Close the underside of an outdoor circuit breaker's channel beam, 1,846 mm long and 348 mm between walls, and carry what hangs there; 300 a year. From its centre, x right, y rearward, M16 bolts at x ±250, y -105 and 145 hold 205 kg of mechanism and cabinet, and leg pads below at x ±765, with M16 threads on 110 x 260 mm, each bring 4.9 kN and 2.9 kNm fore-and-aft. A drive rod needs 80 x 48 mm at (-166, -95), a 40 mm cable bush passes at (230, -22), M6 screws hold a valve block at (869, -70 ±11), gasketed 315 x 275 mm covers at x ±512, with six M6 screws 144 mm apart at y ±124, give hands access, and M6 cable holders sit at y 149 (x -430 to 50 and 435 to 675, every 120 mm), y -149 (430, 580) and y 85 (255, 300).

This plate hangs a mechanism, joins two legs and holds covers and cables. I cut it by laser from 10 mm S235, weld it between the walls, and have it galvanised with the beam. At that thickness the M6 holes for covers, clips and posts are threaded 10 mm deep, so these need no nuts inside.

Mechanism and cabinet, 205 kg x 9.81 = 2.0 kN, hang on four bolts through 17.5 mm holes. A leg's moment pulls a pair of bolts with 2.9 kNm / 0.26 m = 11 kN, but they sit only 44 mm from the wall, so the plate has a short lever to bear.

The two hand holes measure 260 x 220 mm. Under a 315 x 275 mm cover that leaves 27.5 mm of flat land on each side for the gasket, with the screws near its middle. The cable bush gets a 41 mm hole, the valve block's screws 6.6 mm, and the ends of the leg bolts 17.5 mm.

The model, in build123d:

```python
"""Beam floor."""

from build123d import *

def corners_of(wide, high, centre=(0, 0)):
    return [(centre[0] + i * wide / 2, centre[1] + j * high / 2) for i in (-1, 1) for j in (-1, 1)]


def shifted(places, by):
    return [(u + by[0], v + by[1]) for u, v in places]


CLEAR = {3: 3.4, 4: 4.5, 5: 5.5, 6: 6.6, 8: 9, 10: 11, 12: 13.5, 16: 17.5, 20: 22}
BEAM_L = 1846
BEAM_W = 360
BEAM_T = 6
FLOOR_T = 10
BEAM_INSIDE = BEAM_W - 2 * BEAM_T
HAND_X = 512
HAND_HOLE = (260, 220, 25)
HAND_SCREWS = [(i * 144, j * 124) for i in (-1, 0, 1) for j in (-1, 1)]
LEG_X = 765
LEG_BOLTS = corners_of(110, 260)
LINK_Y = -95
VALVE_AT = (880, -70)
VALVE_SCREWS = [(-11, -11), (-11, 11)]
HANGER_BOLTS = [(x, y) for x in (-250, 250) for y in (-105, 145)]
ROD_SLOT, ROD_SLOT_AT = (80, 48), (-166, LINK_Y)
LOOM_HOLE, LOOM_AT = 40, (230, -22)
BEAM_POSTS = [(255, 85), (300, 85)]
CLIP_Y = 149
CT_CLIPS, GAUGE_CLIPS = [(x, CLIP_Y) for x in (-430, -310, -190, -70, 50, 435, 555, 675)], [(x, -CLIP_Y) for x in (580, 430)]
ON_BASE = (Align.CENTER, Align.CENTER, Align.MIN)


def panel(wide, high, radius=0, at=(0, 0), plane=Plane.XY):
    with BuildSketch(plane) as sketch:
        with Locations(at):
            RectangleRounded(wide, high, radius) if radius else Rectangle(wide, high)
    return sketch.sketch


def boss(diameter, start, end, places=((0, 0),), plane=Plane.XY, mode=Mode.ADD):
    """Round bosses at places on a plane, from start to end along its normal."""
    with Locations(*[plane.location * Pos(u, v, min(start, end)) for u, v in places]):
        Cylinder(diameter / 2, abs(end - start), align=ON_BASE, mode=mode)


def drill(diameter, start, end, places=((0, 0),), plane=Plane.XY):
    boss(diameter, start, end, places, plane, Mode.SUBTRACT)


def hanger_holes(thick, by=(0, 0), loom=LOOM_HOLE + 1):
    """Bolts, drive rod and cable loom pass from the mechanism into the beam"""
    drill(CLEAR[16], 0, thick, shifted(HANGER_BOLTS, by))
    drill(loom, 0, thick, shifted([LOOM_AT], by))
    extrude(panel(*ROD_SLOT, 10, *shifted([ROD_SLOT_AT], by)), thick, mode=Mode.SUBTRACT)


with BuildPart() as floor:
    extrude(panel(BEAM_L, BEAM_INSIDE), FLOOR_T)
    hanger_holes(FLOOR_T)
    for side in (-1, 1):
        extrude(panel(*HAND_HOLE, (side * HAND_X, 0)), FLOOR_T, mode=Mode.SUBTRACT)
        drill(6, 0, FLOOR_T, shifted(HAND_SCREWS, (side * HAND_X, 0)))
        drill(CLEAR[16], 0, FLOOR_T, shifted(LEG_BOLTS, (side * LEG_X, 0)))
    drill(CLEAR[6], 0, FLOOR_T, shifted(VALVE_SCREWS, VALVE_AT))
    drill(6, 0, FLOOR_T, CT_CLIPS + GAUGE_CLIPS + BEAM_POSTS)

result = floor.part
```
